- Holds the removable left hood cover of a 1/14 dump truck upright on the deck, over the hydraulic power pack.
- Datum: rear one of two M2 deck screws, which come up from below; u forward, h up from the deck's top. The other is at u = 36. Both lie 4.5 mm inside the cover's inner face.
- The cover is flat up to h = 78, where it bends over into the hood's top, and has M2 screws at (u, h): (-28, 36.5), (-28, 70.5), (41.5, 36.5), (41.5, 70.5), (-61.5, 4.5), (-10.5, 4.5), (41.5, 4.5). They go in from outside, and nobody can reach behind them.
- Its cooling slots fill u from -25 to 36.5 and h from 8.5 to 68.1; one more stands at u = -36, h from 16 to 32. Keep them open.
- The cover's edge runs from (-65, 7) to (-32.5, 46), then up to h = 78; its front edge is at u = 44.5.
- Oil tank: 8 mm inside the cover's inner face.
- Hand loads only; warm, some oil. 120 a year.

Seven cover screws and two deck screws have to meet in one piece that leaves the cooling slots free. That gives an open frame with a foot, laser-cut from 1 mm DC01, folded once and painted.

The upright face lies against the cover. Its window is cut just outside the field of slots, with a step at the rear for the single slot there. What remains is a rim a little over 5 mm wide at the top and front, which has room for the 2.4 mm screw holes. Steel lets M2 nuts be welded behind them, so the cover comes off with a key alone.

The foot turns inward by 7.7 mm, which puts the deck screws on flat metal and ends 0.3 mm short of the tank. It runs the whole 108.5 mm length and stiffens the lower rim.

The rear edge slopes like the cover, so nothing shows behind it.

The model, in build123d:

```python
"""Cowl frame. The brief's datum lies at (52, 79.5, 119); u runs along x, h along z, and the cover is toward +y."""

import math
from build123d import *

X, Y, Z = Vector(1, 0, 0), Vector(0, 1, 0), Vector(0, 0, 1)
SIDE, FRONT, PLAN = Plane.XZ, Plane.YZ, Plane.XY
CLEAR = {1.6: 1.8, 2: 2.4, 2.5: 2.9, 3: 3.4, 4: 4.5, 6: 6.2}
PANEL = 1
DECK_Z = 119
HOOD_Y = 85
HOOD_DECK_SCREWS = [(40, -79.5), (150, -79.5), (52, 79.5), (88, 79.5)]
COWL_SCREWS = [(x, z) for x in (24, 93.5) for z in (155.5, 189.5)] + [(-9.5, 123.5), (41.5, 123.5), (93.5, 123.5)]


def wire(points):
    """A closed wire through (u, v) corners; a third number rounds the corner."""
    edges, ends = [], []
    for k, p in enumerate(points):
        here = Vector(p[:2])
        back, on = (Vector(points[k - 1][:2]) - here).normalized(), (Vector(points[(k + 1) % len(points)][:2]) - here).normalized()
        half, r = math.radians(back.get_angle(on)) / 2, p[2] if len(p) > 2 else 0
        ends.append((here + back * (r / math.tan(half)), here + on * (r / math.tan(half))))
        if r:
            edges.append(Edge.make_three_point_arc(ends[-1][0], here + (back + on).normalized() * (r / math.sin(half) - r), ends[-1][1]))
    edges += [Edge.make_line(a[1], b[0]) for a, b in zip(ends, ends[1:] + ends[:1]) if (a[1] - b[0]).length > 1e-6]
    return Wire(edges)


def outline(plane, points):
    with BuildSketch(plane) as sketch:
        add(Face(wire(points)))
    return sketch.sketch


def circles(plane, points, d):
    with BuildSketch() as sketch:
        Circle(d / 2)
    return Sketch([plane.location * Pos(*p) * sketch.face() for p in points])


def shifted(points, by, closed=True):
    """Each corner moved so that every side lies `by` further to its left."""
    out = []
    for k, p in enumerate(points):
        pairs = [(points[i], points[(i + 1) % len(points)]) for i in (k - 1, k) if closed or 0 <= i < len(points) - 1]
        normals = [Z.cross(Vector(b[:2]) - Vector(a[:2])).normalized() for a, b in pairs]
        moved = Vector(p[:2]) + (normals[0] + normals[-1]) * (by / (1 + normals[0].dot(normals[-1])))
        out.append((moved.X, moved.Y, *p[2:]))
    return out


def folded(plane, points, t, r):
    """The section of a bent sheet: one skin through the points, thickness t to their left, inside radius r."""
    other, near, far = shifted(points, t, False), [], []
    for k, (p, q) in enumerate(zip(points, other)):
        bend = 0 < k < len(points) - 1
        left = bend and (Vector(p) - Vector(points[k - 1])).cross(Vector(points[k + 1]) - Vector(p)).Z > 0
        near.append((*p, bend * (r + t * left)))
        far.append((*q, bend * (r + t * (not left))))
    return outline(plane, near + far[::-1])


y, low = HOOD_Y - PANEL, DECK_Z + 2 * PANEL
face = SIDE.offset(-y)
with BuildPart() as frame:
    extrude(outline(face, [(-12.5, low), (96, low), (96, 192.5), (21, 192.5), (21, 164), (-12.5, 125.5)]), PANEL, dir=-Y)
    extrude(folded(FRONT.offset(-12.5), [(y - 7.7, DECK_Z), (y, DECK_Z), (y, low + 3)], PANEL, PANEL), 108.5, dir=X)
    extrude(outline(face, [(10, 127, 2), (90.7, 127, 2), (90.7, 187.3, 2), (26.7, 187.3, 2), (26.7, 152.3), (14, 152.3, 2), (10, 146, 2)]), PANEL, dir=-Y, mode=Mode.SUBTRACT)
    extrude(circles(face, COWL_SCREWS, CLEAR[2]), PANEL, dir=-Y, mode=Mode.SUBTRACT)
    extrude(circles(PLAN.offset(DECK_Z), HOOD_DECK_SCREWS[2:], CLEAR[2]), PANEL, mode=Mode.SUBTRACT)

result = frame.part
```
